Needed: 50,000 upper housings a year for a model aircraft servo, each closing the gear room and hanging the servo in its tray. Heights are from the servo's base and positions from mid-length. It meets a 39 × 19 mm case at 23 mm, held by 2 mm tapping screws on 14.4 × 34.4 mm that reach up to 29.8. At +10 it holds a 6 × 10 × 3 mm bearing from 34.1 up, loaded with 150 N, and stays below a horn hub at 38.5. It steadies a 1.5 mm pin at −0.8 and a 1.2 mm pin at −10.2, both ending at 35.2. Wheels of 16.4 mm (at +10, 24.9 to 29.9), 14.9 mm (at −0.8, 30.2 to 33.7) and 15.8 mm (at −10.2, up to 24.6) turn inside. The 14.9 mm wheel has a recess in its top, 4.2 mm wide and 1.3 mm deep, that leaves room for a boss round its pin; the gear on the 1.2 mm pin reaches up to 33.7 beside that pin. Rubber grommets with 4.8 mm waists sit on 48 × 10 mm, their seat's underside at 27, and a pushrod pulls 80 N sideways 15 mm above that. A 14.2 × 9.2 mm label goes on top.

The bearing's load has to reach the tray, so the seat and the mounting tabs are one moulding in PA6-GF30, parted under the tabs. One core forms the bearing's seat and both pin holes, which keeps their spacing constant.

The tabs are 2.5 mm thick. An 80 N side pull at 15 mm puts about 60 N on each hole (80 × 15 / 20). At the wall, 4.5 mm away, half a tab sees 60 × 4.5 / (9.3 × 2.5² / 6) = 28 MPa, which this nylon carries. A sloping rib stiffens each tab. Slots 3.7 mm wide let the grommets squeeze in from the ends.

The bearing sits in a 13 mm tower braced by two small gussets. The tower ends at 38.2 mm, 0.3 mm under the horn. The roof rises to 36 mm only over the gears and the label, and slopes down at the end. Inside, the screw columns are hollowed where the wheels pass. The screws cut their own thread in 1.6 mm pilots.

CAD program (build123d, mm):

```python
"""Top case."""

import math
from collections import namedtuple
from build123d import *

CASE_L, CASE_W, CASE_R = 39, 19, 1.5  # at the upper seam; drops into the standard 40 x 20 servo opening
WALL = 1.1
DRAFT = 0.5  # on the tall walls
SHORT_DRAFT = 1  # on short walls, ribs and bosses
DECK = 23  # the gear deck and the upper seam
SHOULDER = 33.5
TOP = 36  # the gear cover and the label's face
TOWER_TOP, TOWER_D = 38.2, 13
GUSSET_T, GUSSET_H, GUSSET_R, GUSSET_ANGLE = 1.2, 3.4, 9.8, 45  # two gussets brace the tower, under the horn
COVER_R, COVER_DRAFT = 8.6, 8  # round cover over the third gear
PLATFORM_W, PLATFORM_END, PLATFORM_FOOT = 16, -13.8, -17.8  # the label stands on it, and its end slopes down to the shoulder
LABEL_W, LABEL_L, LABEL_R, LABEL_Y = 14.2, 9.2, 1, -8.5
LABEL_T = 0.1
TAB_Z, TAB_T = 27, 2.5
TAB_SPAN, TAB_W, TAB_R = 54.5, 18.6, 1.2
MOUNT_X, MOUNT_Y = 10, 48  # standard servo mounting pattern
MOUNT_D, MOUNT_SLOT = 4.8, 3.7
RIB_W, RIB_TOE = 1.7, 0.5
SCREW_X, SCREW_Y = 14.4, 34.4  # case screw pattern
SCREW_PILOT = 1.6
COLUMN_R = 2.1
LIP_GAP = 2.3
LEAD_IN, SEAM_BREAK = 0.3, 0.15  # chamfers
ROOT_R = 0.35  # in inside corners
PIN_PRESS = 0.01  # of the gear pins at both ends; they go deeper into the deck, and stay there
RING_PLAY = 0.01
Mesh = namedtuple("Mesh", "module pinion wheel distance pressure_angle shift addenda dedendum")  # shift and dedendum: the pinion's; the wheel's shift follows from the distance
MESH_2 = Mesh(0.3, 11, 51, 9.4, 20, 0.55, (0.85, 1), 1.35)  # first to second gear
MESH_4 = Mesh(0.6, 10, 25, 10.8, 25, 0.4, (0.9, 1), 1.2)  # third to output gear
MIDDLE_PIN_D = 1.5
END_PIN_D = 1.2
PIN_TOP = 35.2
END_FLOAT, TIP_ROOM = 0.15, 0.15
FIRST_Z = 21.2
FIRST_H = 3.7
SECOND_Z = 22.5
SECOND_H = 11.2
THIRD_H = 8.8
THIRD_RECESS = 1.3
PIN_BOSS_D = 3.6
Bearing = namedtuple("Bearing", "bore outside width inner relief")  # inner: across the inner ring; relief: inside the outer ring
UPPER_BEARING, UPPER_BEARING_Z = Bearing(6, 10, 3, 7.2, 8.8), 34.1  # MR106
OUTPUT_Y = 10


def involute(angle):
    return math.tan(angle) - angle


def wheel_shift(mesh):
    alpha, teeth = math.radians(mesh.pressure_angle), mesh.pinion + mesh.wheel
    working = math.acos(mesh.module * teeth / 2 * math.cos(alpha) / mesh.distance)
    return (involute(working) - involute(alpha)) * teeth / 2 / math.tan(alpha) - mesh.shift


def wheel_tip_r(mesh):
    return mesh.module * (mesh.wheel / 2 + mesh.addenda[1] + wheel_shift(mesh))


def lean(height, angle):
    return height * math.tan(math.radians(angle))


MIDDLE_Y = OUTPUT_Y - MESH_4.distance
END_Y = MIDDLE_Y - MESH_2.distance
THIRD_Z = FIRST_Z + FIRST_H
UP = (Align.CENTER, Align.CENTER, Align.MIN)


def level(z):
    return Plane.XY.offset(z)


def drafted(sketch, height, angle, end_r=0):
    """Each face of a level sketch extruded up (or down, if height is negative), its sides leaning in by angle and its far end rounded."""
    prisms = []
    for face in sketch.faces():
        with BuildPart() as prism:
            extrude(face, amount=height, dir=(0, 0, 1))
            sides = [f for f in prism.faces() if abs(f.normal_at().Z) < 0.5]
            draft(sides, Plane(face.center(), z_dir=(0, 0, height)), angle)
            if end_r:
                fillet(prism.edges().group_by(Axis.Z)[-1 if height > 0 else 0], end_r)
        prisms.append(prism.part)
    return prisms


def corner_sketch(radius, z):
    """Four blocks that run from the case screws out into the corners."""
    reach = 4
    with BuildSketch(level(z)) as corners:
        with GridLocations(SCREW_X + 2 * reach, SCREW_Y + 2 * reach, 2, 2):
            RectangleRounded(2 * (reach + radius), 2 * (reach + radius), radius)
    return corners.sketch


def room_sketch(width, length, column_r, z, corner_r=0):
    """The inside of a case part, between its four screw columns."""
    with BuildSketch(level(z)) as room:
        Rectangle(width, length)
        add(corner_sketch(column_r, 0), mode=Mode.SUBTRACT)
        if corner_r:
            fillet([v for v in room.vertices() if abs(v.X) > width / 2 - 0.01 or abs(v.Y) > length / 2 - 0.01], corner_r)
    return room.sketch


def cover_sketch(inset, z, end):
    """The round gear cover and the label's platform, as far as y = end."""
    with BuildSketch(level(z)) as cover:
        with Locations((0, MIDDLE_Y)):
            Circle(COVER_R - inset)
            Rectangle(PLATFORM_W - 2 * inset, MIDDLE_Y - end, align=(Align.CENTER, Align.MAX))
        fillet([v for v in cover.vertices() if PLATFORM_END / 2 < v.Y < MIDDLE_Y - 1], 3 + inset)
        fillet(cover.vertices().group_by(Axis.Y)[0], 0.6)
    return cover.sketch


def platform_slope(depth):
    """The sloping end of the label's platform, or a plane that deep under it."""
    return Plane((0, PLATFORM_END, TOP), z_dir=(0, SHOULDER - TOP, PLATFORM_END - PLATFORM_FOOT)).offset(-depth)


swell = lean(TAB_Z - DECK, DRAFT)  # widest at the parting line, under the tabs
ceiling, roof, seat_top = SHOULDER - WALL, TOP - WALL, UPPER_BEARING_Z + UPPER_BEARING.width + END_FLOAT
with BuildPart() as case:
    with BuildSketch(level(TAB_Z), mode=Mode.PRIVATE) as parting:
        RectangleRounded(CASE_W + 2 * swell, CASE_L + 2 * swell, CASE_R + swell)
    add(drafted(parting.sketch, DECK - TAB_Z, DRAFT))
    add(drafted(parting.sketch, SHOULDER - TAB_Z, DRAFT))
    fillet(case.edges().group_by(Axis.Z)[-1], 0.35)
    chamfer(case.edges().group_by(Axis.Z)[0], SEAM_BREAK)

    # gear cover, label platform and bearing tower
    with BuildPart(mode=Mode.PRIVATE) as cover:
        add(drafted(cover_sketch(-lean(TOP - ceiling, COVER_DRAFT), ceiling, PLATFORM_FOOT - 1), TOP - ceiling, COVER_DRAFT))
        split(bisect_by=platform_slope(0), keep=Keep.BOTTOM)
        slope = cover.faces().filter_by(platform_slope(0))[0]
        fillet(set(cover.faces().sort_by(Axis.Z)[-1].edges() + slope.edges()), 0.4)
    add(cover.part)
    with BuildSketch(level(SHOULDER)):
        with Locations((0, OUTPUT_Y)):
            Circle(TOWER_D / 2)
    extrude(amount=TOWER_TOP - SHOULDER, taper=2 * SHORT_DRAFT)
    fillet(case.edges().group_by(Axis.Z)[-1], 0.6)
    with BuildPart(mode=Mode.PRIVATE) as gusset:
        with BuildSketch(level(SHOULDER)):
            Rectangle(GUSSET_T, GUSSET_R, align=(Align.CENTER, Align.MIN))
        extrude(amount=GUSSET_H, taper=2 * SHORT_DRAFT)
        split(bisect_by=Plane((0, GUSSET_R, SHOULDER + RIB_TOE), z_dir=(0, GUSSET_H - RIB_TOE, GUSSET_R - TOWER_D / 2 + 0.5)), keep=Keep.BOTTOM)
    with Locations(*(Location((0, OUTPUT_Y, 0), (0, 0, side * GUSSET_ANGLE)) for side in (-1, 1))):
        add(gusset.part)
    with BuildSketch(level(TOP)):
        with Locations((0, LABEL_Y)):
            RectangleRounded(LABEL_W + 0.2, LABEL_L + 0.2, LABEL_R + 0.1)
    extrude(amount=-LABEL_T, mode=Mode.SUBTRACT)

    # slotted mounting tabs
    with BuildSketch(level(TAB_Z), mode=Mode.PRIVATE) as tabs:
        RectangleRounded(TAB_W, TAB_SPAN, TAB_R)
        with GridLocations(MOUNT_X, MOUNT_Y, 2, 2):
            Circle(MOUNT_D / 2, mode=Mode.SUBTRACT)
        with GridLocations(MOUNT_X, TAB_SPAN, 2, 2):
            Rectangle(MOUNT_SLOT, TAB_SPAN - MOUNT_Y, mode=Mode.SUBTRACT)
        fillet([v for v in tabs.vertices() if abs(abs(abs(v.X) - MOUNT_X / 2) - MOUNT_SLOT / 2) < 0.01], 0.4)
    add(drafted(tabs.sketch, TAB_T, SHORT_DRAFT))

    # a sloping rib on each tab
    tab_top, heel, toe = TAB_Z + TAB_T, CASE_L / 2 - 0.5, TAB_SPAN / 2 - 0.15
    with BuildPart(mode=Mode.PRIVATE) as rib:
        with BuildSketch(level(tab_top)):
            with Locations((0, (heel + toe) / 2)):
                Rectangle(RIB_W, toe - heel)
        extrude(amount=SHOULDER - tab_top, taper=2 * SHORT_DRAFT)
        slope = Vector(0, SHOULDER - 0.1 - tab_top - RIB_TOE, toe - heel)
        split(bisect_by=Plane((0, toe, tab_top + RIB_TOE), z_dir=slope), keep=Keep.BOTTOM)
        fillet(rib.edges().sort_by(SortBy.LENGTH)[-2:], 0.4)
    with PolarLocations(0, 2):
        add(rib.part)

    # gear room, with the screw columns relieved for the output wheel and the second wheel
    add(drafted(room_sketch(CASE_W - 2 * WALL, CASE_L - 2 * WALL, COLUMN_R - 0.1, DECK, 0.6), ceiling - DECK, DRAFT, ROOT_R), mode=Mode.SUBTRACT)
    with BuildSketch(level(DECK)):
        for y, mesh in ((OUTPUT_Y, MESH_4), (END_Y, MESH_2)):
            with Locations((0, y)):
                Circle(wheel_tip_r(mesh) + TIP_ROOM + lean(ceiling - DECK, DRAFT) / 2)
    extrude(amount=ceiling - DECK, taper=DRAFT, mode=Mode.SUBTRACT)
    with BuildPart(mode=Mode.PRIVATE) as cover_room:
        add(drafted(cover_sketch(WALL - 0.2, ceiling, COLUMN_R + 0.1 - SCREW_Y / 2), roof - ceiling, 3 * SHORT_DRAFT, ROOT_R))
        with BuildSketch(level(ceiling), mode=Mode.PRIVATE) as between_columns:
            with Locations((0, END_Y)):
                RectangleRounded(SCREW_X - 2 * LIP_GAP, END_Y - PLATFORM_FOOT - WALL, 0.6, align=(Align.CENTER, Align.MAX))
        add(drafted(between_columns.sketch, roof - ceiling, 3 * SHORT_DRAFT))
        split(bisect_by=platform_slope(WALL), keep=Keep.BOTTOM)
    add(cover_room.part, mode=Mode.SUBTRACT)
    with GridLocations(SCREW_X, SCREW_Y, 2, 2):
        with Locations((0, 0, DECK)):
            Cone(SCREW_PILOT / 2, SCREW_PILOT / 2 - lean(ceiling - DECK, DRAFT), ceiling - DECK, align=UP, mode=Mode.SUBTRACT)
            Cone(SCREW_PILOT / 2 + LEAD_IN, SCREW_PILOT / 2 - LEAD_IN, 2 * LEAD_IN, align=UP, mode=Mode.SUBTRACT)

    # seat of the upper bearing
    with Locations((0, OUTPUT_Y, UPPER_BEARING_Z)):
        Cone(TOWER_D / 2 - 0.3, TOWER_D / 2 - 0.25, roof - UPPER_BEARING_Z + 0.2, align=UP)
    seat_r, relief_r, hole_r = (UPPER_BEARING.outside + RING_PLAY) / 2, UPPER_BEARING.relief / 2, UPPER_BEARING.bore / 2 + 0.25
    with BuildSketch(Plane((0, OUTPUT_Y, 0), x_dir=(1, 0, 0), z_dir=(0, -1, 0))):
        Polygon((0, ceiling), (seat_r + LEAD_IN + 0.05, ceiling), (seat_r + LEAD_IN, UPPER_BEARING_Z), (seat_r, UPPER_BEARING_Z + LEAD_IN), (seat_r, seat_top),
                (relief_r, seat_top), (relief_r - 0.1, seat_top + END_FLOAT), (hole_r, seat_top + END_FLOAT), (hole_r, TOWER_TOP), (0, TOWER_TOP), align=None)
    revolve(axis=Axis((0, OUTPUT_Y, 0), (0, 0, 1)), mode=Mode.SUBTRACT)

    # bosses that take the upper ends of the gear pins
    for y, d, gear_top in ((MIDDLE_Y, MIDDLE_PIN_D, THIRD_Z + THIRD_H - THIRD_RECESS), (END_Y, END_PIN_D, SECOND_Z + SECOND_H)):
        face = gear_top + END_FLOAT
        with Locations((0, y, face)):
            Cone(PIN_BOSS_D / 2 - 0.1, PIN_BOSS_D / 2, roof - face, align=UP)
            Cylinder((d - PIN_PRESS) / 2, PIN_TOP + 0.1 - face, align=UP, mode=Mode.SUBTRACT)
            Cone(d / 2 + LEAD_IN, d / 2 - 0.1, LEAD_IN + 0.1, align=UP, mode=Mode.SUBTRACT)

result = case.part
```
